One half of the shell round a robot's lift mast; the opposite half meets it on the mast's middle plane. Heights count from the deck it stands on. The finished shell is 124 mm from front to back and 102 mm wide, to match a cap at 1,222 mm. The mast's flat back has M4 threads 22 mm from the middle, at 30, 410, 790 and 1,170 mm. Through the front, on the middle plane, a tongue 20 mm wide travels with its cables between 312 and 1,186 mm. Below it a gap of 25 mm must remain, so that no finger is crushed. The head that the tongue carries passes 3 mm in front of the shell, and its top rises to 1,214 mm. A brush strip is stuck inside along the opening. Humid air, knocks from trolleys; 50 yearly.

Split on the middle plane, the shell goes on from the side with the lift already in place. Each half is then a simple channel: 1.5 mm aluminium sheet with two bends of 5 mm inside radius. It ends 0.4 mm short of the middle, so the two halves leave a seam of 0.8 mm.

The front edge is cut back 22 mm from 286 to 1,208 mm. That leaves 12 mm beside the tongue, 26 mm below its lowest position and 22 mm above its highest. At the top the slot alone can't save a finger: a head with a plain back rises 6 mm past the slot's upper end, where 25 mm should stay free. The slot would have to reach 1,239 mm, and the shell ends at 1,222 mm. A lower stop for the lift would cost 31 mm of the travel that the brief sets. So the head's designer is asked for a recess in the head's back, above the tongue: as wide as the back, because a finger can also reach in from the side, 22 mm deep, open at the top, and with its floor at 1,182 mm when the lift is at its upper stop. The head then keeps 25 mm in front of the slot, and the recess's floor stops 26 mm below the slot's end. The 22 mm above the cables are too few as well, so the same designer is asked to lay them side by side on the tongue instead of in a bundle, at least 4 mm lower, no higher than the recess's floor, which leaves 26 mm. The slot is safe only with both, so the head must have them before the robot is built. The lift keeps its whole travel. Above and below the slot the edge returns to the seam, which keeps the mast closed.

Four 5.2 mm holes in the back take M4 screws with enough play to line up a part over 1.2 m long. Edges that hands meet are broken before painting.

The model, in CadQuery:

```python
"""Left mast cover. Here z counts from the floor, 490 below the deck, and x runs from front to back."""

import cadquery as cq

DECK_Z = 490
SEAM_GAP = 0.5
MAST_FRONT = 306
MAST_REAR = 430
MAST_Y = 51
MAST_R = 6.5
MAST_T = 1.5
SLOT_W = 44
SLOT_Z = (776, 1698)
CORE_Z = (240, 1700)
COVER_SCREWS = [(22, z) for z in (520, 900, 1280, 1660)]
TOP_T = 12

COVER_Z, COVER_SEAM_Y = (DECK_Z + SEAM_GAP, CORE_Z[1] + TOP_T), 0.4


def channel(inset):
    """A block from the seam out to the mast's side, set in from its outer faces, with the bends rounded."""
    return (
        cq.Workplane("XY", origin=(MAST_FRONT + inset, -MAST_Y + inset, COVER_Z[0]))
        .box(
            MAST_REAR - MAST_FRONT - 2 * inset,
            MAST_Y - inset - COVER_SEAM_Y,
            COVER_Z[1] - COVER_Z[0],
            centered=False,
        )
        .edges("|Z and <Y")
        .fillet(MAST_R - inset)
    )


def mast_cover():
    slot = (
        cq.Workplane("YZ", origin=(MAST_FRONT, 0, sum(SLOT_Z) / 2))
        .rect(SLOT_W, SLOT_Z[1] - SLOT_Z[0])
        .extrude(MAST_T)
        .edges("|X")
        .fillet(3)
    )
    screws = (
        cq.Workplane("YZ", origin=(MAST_REAR, 0, 0))
        .pushPoints([(-y, z) for y, z in COVER_SCREWS])
        .circle(5.2 / 2)
        .extrude(-MAST_T)
    )
    return channel(0).cut(channel(MAST_T)).cut(slot).cut(screws)


result = mast_cover()
```
